At the bottom of its travel a lift carriage has to press two limit switches. They are behind the carriage's face plate, out of its direct reach, so a piece fixed to the plate must do it.

Take the plate's back face, its bottom edge and the column's centre plane as datums. The plungers are 5 mm across and point up. Their centres are 112.5 mm behind the back face, and 72.5 and 106 mm to the right of the centre plane. The pressing face must be level with the plate's bottom edge, and it pushes the plungers down 6 mm. Each pushes back with less than 20 N.

The plate is aluminium, 19 mm thick. A side bar of the carriage starts 118 mm from the centre plane, and a fixed web stands 124 mm behind the plate's back face. Twenty a year, for a cleanroom.

Two switches side by side need one flat face under both, so the striker is a plain bar on end. It is 50 mm wide, from 65 to 115 mm off the centre plane. That puts the plungers 7.5 and 9 mm inside its edges and leaves 3 mm to the side bar. Its length of 119 mm passes the plungers' centres by 6.5 mm and stops 5 mm short of the web.

I mill it from 6061 and anodise it. The load is tiny, so the fixing sets the thickness. Two M6 screws run lengthwise, and 20 mm leaves 4.5 mm of metal above and below their 11 mm counterbores. These go 79 mm deep, so stock 50 mm screws reach 10 mm into the plate. Two screws 28 mm apart keep the bar from turning.

CAD program (build123d, mm):

```python
"""Lower striker.

The origin is the middle of the end that stands on the plate's back face, 90 mm to the right
of the centre plane and 10 mm above the plate's bottom edge; x runs right, y backward, z up.
"""

from dataclasses import dataclass, replace
from build123d import *

BLOCK_H = 30
CARRIAGE_Z = 685
BAR_L = 380
PLATE_T = 19
BAR_FRONT = -BLOCK_H - PLATE_T
FACE_BOTTOM = CARRIAGE_Z - BAR_L / 2
STRIKER_X, STRIKER_W, STRIKER_T, STRIKER_REACH = 90, 50, 20, (63, 119)
CLEAR = {3: 3.4, 4: 4.5, 5: 5.5, 6: 6.6, 8: 9, 10: 11}
COUNTERBORE = {3: 6.5, 4: 8, 5: 9.5, 6: 11, 8: 14, 10: 18}
CAP = "ISO4762"
SUNK = "ISO10642"
UP = (0, 0, 1)
RIGHT = (1, 0, 0)
LEFT = (-1, 0, 0)
BACK = (0, 1, 0)
BOTH = (-1, 1)
CUT = Mode.SUBTRACT


def at(x=0, y=0, z=0, way=UP):
    """A place whose z axis points the given way."""
    return Location(Plane((x, y, z), x_dir=(0, 1, 0) if way in (RIGHT, LEFT) else (1, 0, 0), z_dir=way))


def on(frame, places):
    return [frame * place for place in places]


HOME = Location()
TOP_STRIKERS = [at(s * STRIKER_X, BAR_FRONT, CARRIAGE_Z + (BAR_L - STRIKER_T) / 2) for s in BOTH]
LOW_STRIKER = at(STRIKER_X, BAR_FRONT, FACE_BOTTOM + STRIKER_T / 2)


@dataclass
class Screws:
    """A set of like screws. Each place is under a head; grip is the length from there to the tapped piece."""
    name: str
    head: str
    d: int
    length: float
    grip: float
    places: list
    sunk: float = 0

    def some(self, start, stop):
        return replace(self, places=self.places[start:stop])


STRIKER_SCREWS = Screws("Striker screw", CAP, 6, 50, 40, [striker * at(s * 14, 40, 0, BACK) for striker in (*TOP_STRIKERS, LOW_STRIKER) for s in BOTH], STRIKER_REACH[1] - 40)


def block(x0, x1, y0, y1, z0, z1, mode=Mode.ADD):
    with Locations(((x0 + x1) / 2, (y0 + y1) / 2, (z0 + z1) / 2)):
        Box(abs(x1 - x0), abs(y1 - y0), abs(z1 - z0), mode=mode)


def turned(*outline):
    """A solid of revolution about z from points (radius, z)."""
    with BuildPart() as part:
        with BuildSketch(Plane.XZ):
            Polygon(*outline, align=None)
        revolve(axis=Axis.Z)
    return part.part


def cut(tool, places, origin=HOME):
    with Locations(*on(origin.inverse(), places)):
        add(tool, mode=CUT)


def clear(screws, origin=HOME, series=CLEAR):
    """Clearance holes, with their countersinks or counterbores, in the piece that stands at origin."""
    r = series[screws.d] / 2
    if screws.head == SUNK:
        head = [(0, 0), (1.12 * screws.d, 0), (r, r - 1.12 * screws.d)]
    elif screws.sunk:
        head = [(0, screws.sunk + 1), (COUNTERBORE[screws.d] / 2, screws.sunk + 1), (COUNTERBORE[screws.d] / 2, 0), (r, 0)]
    else:
        head = [(0, 0), (r, 0)]
    cut(turned(*head, (r, -screws.grip), (0, -screws.grip)), screws.places, origin)


reach = STRIKER_REACH[1]
origin = LOW_STRIKER

with BuildPart() as part:
    block(-STRIKER_W / 2, STRIKER_W / 2, 0, reach, -STRIKER_T / 2, STRIKER_T / 2)
    clear(STRIKER_SCREWS, origin)

result = part.part
```
